- Left wall of a palletizer's column, which the arm tilts with 4 kN m. Dry, dusty hall; 120 a year.
- Datum: x backward from mid-depth, z up from the foot. Outer face 175 mm from the column's middle.
- Foot plate at z 0, lid at z 2,665. Rail bars stand on the front edge, x -155; the back wall ends at x 155. A partition is welded to the inner face, x -12 to -5.65, up to z 2,300.
- Collar, M6: x -112, -16, 2, 119 at z 2,639.35; x -112, 119 at z 2,563.35.
- Junction box, M5: x -122, 102; z 102, 342.
- Cable duct, M5: x -122, -8; z 413, 863, 1,313.
- Circuit board, M3: x 10, 80; z 165, 315.
- Earth, M6: (-20, 142).
- Plugs or grommets for 18 mm holes: (-40, 175), (84, 589.84), (84, 2,174.84). Through either of the last two, with its plug out, an M16 bolt parks the counterweight of about 144 kg.
- Hoisting bolts, M10: x -97, -21; z 2,335, 2,411.

The wall has to close a tall box, carry rails on its front edge and hold everything that hangs on the column's left.

It is one flat plate of S235, 310 x 2,665 mm, laser-cut with its plain holes. S235 welds easily, and strength isn't the issue: two such walls alone have 2 x 7.94 x 310² / 6 = 254,000 mm³, so 4 kN m gives 16 MPa.

The thickness of 7.94 mm comes from the threads. It gives an M6 nearly eight turns and an M5 nearly ten, so collar, box and duct need no nuts inside a closed column. The threads are cut after the column is welded, when spatter and heat can no longer spoil them. The duct's three at x -8 meet the partition's edge behind the wall, so they are drilled 4.2 mm wide and 16 mm deep, on into that edge, to give the tap room.

The hoisting holes are 11 mm, plain, because their bolts take nuts. Left open, these four let the hall's dust into the column. So once the column stands and the bolts are out, each gets a blind rubber plug for an 11 mm hole in an 8 mm wall, pushed in from outside. The right wall has the same four holes, and its designer is asked for four more of these plugs. The cable hole and the two parking holes share one size, 18 mm.

The model, in build123d:

```python
"""Left side, lying flat: x is the brief's x, y is the brief's z, and the outer face lies on z = 0, with the column's inside toward +z."""

from math import radians, tan
from typing import NamedTuple
from build123d import *

UP = (0, 0, 1)
DOWN = (0, 0, -1)
BASE = (Align.CENTER, Align.CENTER, Align.MIN)
T2 = 1.9
T6 = 6.35
T8 = 7.94
T16 = 15.88
T25 = 25.4
PITCH = {3: 0.5, 4: 0.7, 5: 0.8, 6: 1, 8: 1.25, 10: 1.5, 12: 1.75, 16: 2}
CLEAR = {3: 3.4, 4: 4.5, 5: 5.5, 6: 6.6, 8: 9, 10: 11, 12: 13.5}


class Holes(NamedTuple):
    """Like holes, from their mouths along one way: "cut", "drill", "ream" and "tap" go through; "blind" is tapped and "seat" reamed to a depth."""

    kind: str
    d: float
    mouths: list
    along: tuple
    depth: float
    sink: tuple = (0, 0)

    @property
    def core(self):
        """The drill that goes first."""
        if self.kind in ("tap", "blind"):
            return round(self.d - PITCH[self.d], 1)
        return round(self.d - (0.5 if self.d > 13 else 0.2), 1) if self.kind in ("ream", "seat") else self.d

    @property
    def core_depth(self):
        return self.depth + (3 * PITCH[self.d] if self.kind == "blind" else 0.5 if self.kind == "seat" else 1)


def grid(xs, ys):
    return [(x, y) for x in xs for y in ys]


def both(half, middle=0):
    return middle - half, middle + half


def row(first, pitch, count):
    return [first + k * pitch for k in range(count)]


def on(z, points):
    return [(x, y, z) for x, y in points]


def from_top(kind, d, points, t, depth=None, sink=(0, 0)):
    """Holes from the face z = t downward; through, if no depth is given."""
    return Holes(kind, d, on(t, points), DOWN, depth or t, sink)


def from_below(kind, d, points, z, depth, sink=(0, 0)):
    return Holes(kind, d, on(z, points), UP, depth, sink)


LIFT_RANGE = (-1570, 230)
LIFT_OVERRUN = 15
DRUM_H = 408
RING_TOP = 63
Z_RING = T16 + DRUM_H + T16
Z_FOOT = Z_RING + RING_TOP
Z_COLUMN = Z_FOOT + T25
COLUMN_DEEP = 310
COLUMN_H = 2665
GROMMET_D = 18
Z_WEIGHT = 818
PARKING_X, PARKING_H = 84, 300
PARKING_HOLES = from_top("cut", GROMMET_D, [(PARKING_X, Z_WEIGHT - Z_COLUMN + PARKING_H + rise) for rise in (0, LIFT_OVERRUN - LIFT_RANGE[0])], T8)
COLLAR_H = 118
COLLAR_POINTS = [*grid((-112, -16, 2, 119), [86]), *grid((-112, 119), [10])]
COLLAR_Z = COLUMN_H + T6 - COLLAR_H
DRAG_X = -180
DRAG_R = 115
X_DUCT = DRAG_X + DRAG_R
BOX_X = -10
BOX_Z = 222
BOX_W = 200
BOX_H = 300
BOX_DEEP = 90
DUCT_W = 90
DUCT_DEEP = 62
DUCT_Z = BOX_Z + BOX_H / 2 + 1
BOX_SCREWS = from_below("cut", CLEAR[5], grid(both(BOX_W / 2 + 12), both(120)), BOX_DEEP - T2, T2)
DUCT_SCREWS = from_below("cut", CLEAR[5], grid(both(DUCT_W / 2 + 12), row(40, 450, 3)), DUCT_DEEP - T2, T2)
BOARD_X = 45
BOARD_Z = 240
BOARD_W = 80
BOARD_H = 160
BOARD_GRID = grid(both(BOARD_W / 2 - 5), both(BOARD_H / 2 - 5))
SWITCH_CABLE_HOLE = (-40, 175)
EARTH_AT = (-20, 142)
LIFTING_HOLES = from_top("cut", CLEAR[10], grid(both(38, -59), both(38, 2373)), T8)  # for the M10 bolts of the plate by which the bare column is hoisted; blind rubber plugs shut them afterwards
COLLAR_TAPS = from_top("tap", 6, [(x, COLLAR_Z + z) for x, z in COLLAR_POINTS], T8)
LEFT_SIDE_TAPS = [from_top("tap", 5, [*((BOX_X + x, BOX_Z + z) for x, z, _ in BOX_SCREWS.mouths), *((X_DUCT + x, DUCT_Z + z) for x, z, _ in DUCT_SCREWS.mouths)], T8),
                  from_top("tap", 3, [(BOARD_X + x, BOARD_Z + z) for x, z in BOARD_GRID], T8), from_top("tap", 6, [EARTH_AT], T8)]


def bore(places, d, depth, point=False):
    with Locations(*places):
        Cylinder(d / 2, depth, align=BASE, mode=Mode.SUBTRACT)
        if point:
            with Locations((0, 0, depth)):
                Cone(d / 2, 0, d / 2 / tan(radians(59)), align=BASE, mode=Mode.SUBTRACT)


def drill(*sets):
    for holes in sets:
        places = [Location(Plane(mouth, z_dir=holes.along)) for mouth in holes.mouths]
        bore(places, holes.d, holes.depth)
        if holes.kind in ("blind", "seat"):
            bore(places, holes.core, holes.core_depth, point=True)
        if holes.sink[0]:
            bore(places, *holes.sink)


def block(xs, ys, zs, mode=Mode.ADD):
    with Locations((sum(xs) / 2, sum(ys) / 2, sum(zs) / 2)):
        Box(abs(xs[1] - xs[0]), abs(ys[1] - ys[0]), abs(zs[1] - zs[0]), mode=mode)


def panel(xs, ys, t, *holes):
    with BuildPart() as part:
        block(xs, ys, (0, t))
        drill(*holes)
    return part.part


result = panel(both(COLUMN_DEEP / 2), (0, COLUMN_H), T8, from_top('cut', GROMMET_D, [SWITCH_CABLE_HOLE], T8), PARKING_HOLES, LIFTING_HOLES, COLLAR_TAPS, *LEFT_SIDE_TAPS)
```
